Please design the 30 mm long housing round the encoder of a servo motor. It also carries the connector box. z runs rearward from its front face, x and y from the axis as seen from the rear.

In front it slips over a boss 50.9 across and 13.5 long; behind, a cover enters with a spigot of 50.96 by 4.5. Both have 1 mm O-rings made for a 51 mm bore. Four long M3 cover screws pass at (±15.5, ±25.3). Two M3 x 30 screws at (±25.8, 19.5), 6 mm in the part ahead, hold this housing while the cover is off. A 2 mm dowel sits at (8, -27.3) in each joint.

On top, a base is held by M3 screws at x ±21, z 14 and 25. Its gasket covers x ±16.75, z 14.4 to 29.7. Sixteen leads come up through an oval grommet for a 25 x 6 slot at z 22.

The outside is 60 square, IP65, and as light as is practical. We build 1,500 a year.

A square tube with one straight bore suits an extrusion. It is sawn from 6063-T6 profile, bored to 51 mm and faced, and the rear face and top are then milled and drilled. Both ends of the bore have a 1.1 mm long lead-in, so the O-rings are not cut on entry.

All screws stay outside the bore and so outside the seals. The cover screws have 2.5 mm of metal to the bore. The two short screws get counterbores 6 mm deep, which sink their 3 mm heads below the joint face, so the cover closes over them.

The upper corners are needed for those screws and for the base's threads, which are 7 mm deep. The lower corners carry nothing, so each has a pocket 9 mm across and 26 deep, drilled from behind. It takes out about 4.5 g and leaves 2 mm of outside wall.

The lead slot lies wholly inside the gasket. The rear outside edge is broken by only 0.3 mm, so the gasket's rear edge still lands on flat metal.

The part in build123d (millimetres):

```python
"""Encoder housing."""

import math
from build123d import *

FRAME = 60
SHIELD_L = 21
STATOR_HOUSING_L = 67.5
BRAKE_HOUSING_L = 31.5
ENCODER_HOUSING_L = 30
STATOR_HOUSING_Y = SHIELD_L
BRAKE_HOUSING_Y = STATOR_HOUSING_Y + STATOR_HOUSING_L
ENCODER_HOUSING_Y = BRAKE_HOUSING_Y + BRAKE_HOUSING_L
COVER_Y = ENCODER_HOUSING_Y + ENCODER_HOUSING_L
REAR_CORNER = 1.5
LEAD_IN, EDGE_BREAK = 0.4, 0.3
BORE_D = 51
O_LEAD_IN = 1.1
DOWEL_D = 2
DOWEL_HOLE = 4
DOWEL_AT = (8, -27.3)
DOWEL_CLEAR = 2.1  # the spigot centres, and the dowel only clocks
PITCH = {2.5: 0.45, 3: 0.5}
M3_CLEAR = 3.4
M3_COUNTERBORE = 6
DRILL_POINT = 118
TIE_X = 25.8
REAR_X = 15.5
REAR_Y = 25.3
HOUSING_SCREW_L, HOUSING_SCREW_GRIP, HOUSING_SCREW_Y = 30, 6, 19.5  # hold the encoder housing while the cover is off
HOUSING_HEAD_Y = ENCODER_HOUSING_Y - HOUSING_SCREW_GRIP + HOUSING_SCREW_L
M3_DEEP = (3, 7, 8)
POCKET_D = 9
POCKET_AT = 23.5
HOUSING_POCKET_DEPTH = 26
BASE_SCREW_X = 21
BASE_SCREW_YS = (134, 145)
GROMMET_Y = 142
GROMMET_SLOT = (25, 6)


def polar(radius, angle):
    return radius * math.cos(math.radians(angle)), radius * math.sin(math.radians(angle))


def four(x, y):
    return [(x, y), (-x, y), (-x, -y), (x, -y)]


def turned(point, angle):
    """A corner (x, y, radius) turned about the axis."""
    c, s = polar(1, angle)
    return (point[0] * c - point[1] * s, point[0] * s + point[1] * c, *point[2:])


REAR_SCREWS = four(REAR_X, REAR_Y)
HOUSING_SCREWS = four(TIE_X, HOUSING_SCREW_Y)[:2]
POCKETS = four(POCKET_AT, POCKET_AT)
LOWER_POCKETS = POCKETS[2:]
BASE_SCREWS = [(side * BASE_SCREW_X, y) for y in BASE_SCREW_YS for side in (1, -1)]


def square_corners(clip):
    """The frame's square with its corners cut off, anticlockwise."""
    h = FRAME / 2
    return all_round([(h, h - clip), (h - clip, h)])


def all_round(corners):
    return [turned(p, 90 * k) for k in range(4) for p in corners]


def bore_outline(diameter, mouth, floor, lead_in=LEAD_IN):
    """From the chamfered mouth to the floor; lead_in is the chamfer's length."""
    r = diameter / 2
    return [(r + LEAD_IN, mouth), (r, mouth + math.copysign(lead_in, floor - mouth)), (r, floor)]


def through_bore(diameter, length, lead_in=LEAD_IN):
    return bore_outline(diameter, 0, length, lead_in)[:2] + bore_outline(diameter, length, 0, lead_in)[1::-1]


def outline(corners, plane=Plane.XY):
    """A polygon whose corners (x, y) or (x, y, radius) are sharp or rounded."""
    clockwise = sum(a[0] * b[1] - b[0] * a[1] for a, b in zip(corners, [*corners[1:], corners[0]])) < 0
    with BuildSketch(plane) as sketch:
        Polygon(*[p[:2] for p in (corners[::-1] if clockwise else corners)], align=None)
        for radius in sorted({p[2] for p in corners if len(p) > 2}):
            spots = [p[:2] for p in corners if p[2:] == (radius,)]
            fillet([v for v in sketch.vertices() if any(math.dist((v.X, v.Y), s) < 1e-4 for s in spots)], radius)
    return sketch.sketch


def half_section(points, to_axis=True):
    """Half of a turned section from (radius, z), closed along the axis."""
    return outline([(0, points[0][1]), *points, (0, points[-1][1])] if to_axis else points, Plane.XZ)


def point_length(diameter):
    return diameter / 2 / math.tan(math.radians(DRILL_POINT / 2))


def core_drill(size):
    return size - PITCH[size]


def drill(plane, spots, diameter, depth, pointed=True):
    """Holes sunk from a plane, against its normal."""
    with Locations(plane), Locations(*spots):
        Cylinder(diameter / 2, depth, align=(Align.CENTER, Align.CENTER, Align.MAX), mode=Mode.SUBTRACT)
        if pointed:
            with Locations((0, 0, -depth)):
                Cone(0, diameter / 2, point_length(diameter), align=(Align.CENTER, Align.CENTER, Align.MAX), mode=Mode.SUBTRACT)


def tap(plane, spots, thread):
    size, depth, drilled = thread
    drill(plane, spots, core_drill(size), drilled)
    drill(plane, spots, size, depth, pointed=False)


def rear_face(z):
    return Plane.XY.offset(z)


def front_face(z):
    """Seen from the front: x is reversed."""
    return Plane(origin=(0, 0, z), x_dir=(-1, 0, 0), z_dir=(0, 0, -1))


def top_face(z):
    """The body's top, with its y along the motor."""
    return Plane(origin=(0, FRAME / 2, z), x_dir=(-1, 0, 0), z_dir=(0, 1, 0))


FRONT_DOWEL = (-DOWEL_AT[0], DOWEL_AT[1])


def hollow(points):
    revolve(half_section(points), Axis.Z, mode=Mode.SUBTRACT)


with BuildPart() as housing:
    extrude(outline(square_corners(REAR_CORNER)), ENCODER_HOUSING_L)
    chamfer(housing.edges().group_by(Axis.Z)[-1], EDGE_BREAK)
    hollow(through_bore(BORE_D, ENCODER_HOUSING_L, O_LEAD_IN))
    drill(rear_face(ENCODER_HOUSING_L), REAR_SCREWS + HOUSING_SCREWS, M3_CLEAR, ENCODER_HOUSING_L, pointed=False)
    drill(rear_face(ENCODER_HOUSING_L), HOUSING_SCREWS, M3_COUNTERBORE, COVER_Y - HOUSING_HEAD_Y, pointed=False)
    drill(rear_face(ENCODER_HOUSING_L), [DOWEL_AT], DOWEL_D, DOWEL_HOLE)
    drill(front_face(0), [FRONT_DOWEL], DOWEL_CLEAR, DOWEL_HOLE)
    drill(rear_face(ENCODER_HOUSING_L), LOWER_POCKETS, POCKET_D, HOUSING_POCKET_DEPTH)
    # top: the slot for the leads, and the threads for the box base
    with BuildSketch(top_face(GROMMET_Y - ENCODER_HOUSING_Y)):
        SlotOverall(*GROMMET_SLOT)
    extrude(amount=-FRAME / 2, mode=Mode.SUBTRACT)
    tap(top_face(-ENCODER_HOUSING_Y), BASE_SCREWS, M3_DEEP)

result = housing.part
```
